Behind a drawer's visible face, a wall joins the box together and carries the face boards. Depths are from the boards' rear side, heights from the box's lower edge.

1. The drawer bay is 298 mm wide. The slide on each side needs a gap of 10 to 10.5 mm, never less.
2. The box sides are 12 mm thick and 240 high. Their front ends are at depth 5, and their outer faces are flush with this wall's ends.
3. The 4 mm bottom panel lies at heights 10 to 14 and starts at depth 5.
4. Three face boards, 15 mm thick, each have three screw pilots, 2.3 mm across and 12 deep, in the middle and 100 mm each side. The rows are at heights 26, 126.25 and 226.5.
5. Things in the drawer must not catch on the inside.
6. A child hanging on the top board pulls down with 265 N.
7. Make 800 a year.

Width is the critical size. Slides at the middle of their range take 10.25 mm each, so the wall is 298 - 20.5 = 277.5 mm wide. Plywood holds that size through the seasons, and the 240 mm height too, which solid wood would not.

At 9 mm thick, the wall has room for a 4 mm rebate at each end, 12 mm wide, which locates the side and hides its end behind a 5 mm lip. A groove 4.2 mm wide and 4 deep takes the bottom. Both are routed from the inner face in one setting.

Nine 3.8 mm holes are countersunk from inside, so the screw heads lie flush. Screws 20 mm long reach 11 mm into the boards and stop short of their pilots' ends. Each board has its own row of three; the top row shares the child's 265 N at 88 N a screw.

The model, in CadQuery:

```python
"""Drawer box front.

Y runs back from the face boards' front, so the brief's depth 0 is at Y = 15.
Z runs up from 10 mm below the box, so the brief's height 0 is at Z = 10.
"""

import cadquery as cq

WIDTH = 1400
HEIGHT = 800
TOP_T = 30
OVERHANG = 12
LEG_W = 52
LEG_T = 15
LEG_X = WIDTH / 2 - OVERHANG
FIT = 0.2
CLEAR = {3: 3.2, 3.5: 3.8, 4: 4.3}
CASE_Z, CASE_TOP = 325, HEIGHT - TOP_T
CASE_X = LEG_X - LEG_T
POST = LEG_W - LEG_T
INNER_X = CASE_X - POST
UPPER_H = 78
LOWER_H = 63
SILL_Z, LINTEL_Z = CASE_Z + LOWER_H, CASE_TOP - UPPER_H
STILE_W, STILE_X, STILE_H = 40, 318, LINTEL_Z - SILL_Z
BAY_X = STILE_X + STILE_W / 2  # side of the drawer bay nearer the table's middle
DRAWER_GAP = 2
PLANKS = 3
PLANK_T = 15
PLANK_GAP = 0.75
BAY_W = INNER_X - BAY_X
PLANK_H = (STILE_H - 2 * DRAWER_GAP + PLANK_GAP) / PLANKS - PLANK_GAP
PLANK_Z = [DRAWER_GAP + i * (PLANK_H + PLANK_GAP) for i in range(PLANKS)]
PLANK_SCREW_X, PLANK_SCREW_H = (-100, 0, 100), 34
SLIDE_T = 10.25
BOX_W, BOX_Z = BAY_W - 2 * SLIDE_T, (10, 250)  # the box ends below the finger notch in the top face board
SIDE_T, BOX_END_T, REBATE_LIP = 12, 9, 5
BOTTOM_T, BOTTOM_H, BOTTOM_GROOVE = 4, 20, 4

SIDE_X = BOX_W / 2 - SIDE_T  # inner face of a side
BOX_H = BOX_Z[1] - BOX_Z[0]
PLANK_SCREWS = [(z + PLANK_SCREW_H, x) for z in PLANK_Z for x in PLANK_SCREW_X]  # (z, x)

inner = PLANK_T + BOX_END_T
lip = PLANK_T + REBATE_LIP
centered = (True, False, False)

# Front of the box, rebated for the sides
front = cq.Workplane("XY", origin=(0, PLANK_T, BOX_Z[0])).box(
    BOX_W, REBATE_LIP, BOX_H, centered=centered
)
front = front.union(
    cq.Workplane("XY", origin=(0, lip, BOX_Z[0])).box(
        2 * SIDE_X, inner - lip, BOX_H, centered=centered
    )
)

# Groove for the bottom
front = front.cut(
    cq.Workplane("XY", origin=(0, inner - BOTTOM_GROOVE, BOTTOM_H)).box(
        BOX_W, BOTTOM_GROOVE, BOTTOM_T + FIT, centered=centered
    )
)

# Plank screws, countersunk from inside the box
result = (
    front.copyWorkplane(cq.Workplane("ZX", origin=(0, inner, 0)))
    .pushPoints(PLANK_SCREWS)
    .cskHole(CLEAR[3.5], 7, 90)
)
```
